A pilot looks out through a conical acrylic window, which the sea presses into its seat. Something must keep it there when the craft is on the surface and the cabin is up to 0.3 bar above the outside.

From the window's axis and the seat's outer face:
- the window is 390 across and flush with the face; its inner end is 218 across;
- the seat is 460 across, with twelve M10 threads, 24 deep, on a 425 circle;
- a 2 mm rubber gasket between is to be squeezed to 1.6;
- the screws are M10 x 30.

It must not narrow the view, and it lives in sea water at 600 m. One a year.

The load is small: 0.03 MPa on 390 mm is 3.6 kN, or 0.3 kN a screw. What matters is an even squeeze on the gasket between screws that stand 111 mm apart. A flat ring of 12.7 mm S355 plate is stiff enough for that; the cabin's push bends it at only a few MPa.

The ring is 460 outside, like the seat, and 340 inside. It laps the acrylic by 25 all round and stays well outside the 218 mm inner end, so the view is kept for an eye about 100 mm or more behind the window. Twelve holes of 11 leave 12 mm of plate to the rim.

With the gasket squeezed, an M10 x 30 screw goes 15.7 into its thread, about one and a half diameters. The ring is cut from plate, drilled and painted.

The part in CadQuery (millimetres):

```python
"""Window retainer. z = 0 is its underside, on the squeezed gasket, 1.6 outside the seat's outer face; z points out to sea."""

import cadquery as cq

PLATE_13 = 12.7
CLEAR = {3: 3.4, 4: 4.5, 4.8: 5.5, 6: 6.6, 8: 9, 10: 11, 12: 13.5, 16: 17.5}
WINDOW_SEAT_D = 460
WINDOW_D = 390
WINDOW_PCD = 425
WINDOW_BOLTS = 12
bore = WINDOW_D - 50
diameter = WINDOW_SEAT_D
thickness = PLATE_13
pcd = WINDOW_PCD
count = WINDOW_BOLTS
screw = 10

result = (
    cq.Workplane("XY")
    .circle(diameter / 2)
    .circle(bore / 2)
    .polarArray(pcd / 2, 0, 360, count)
    .circle(CLEAR[screw] / 2)
    .extrude(thickness)
)
```
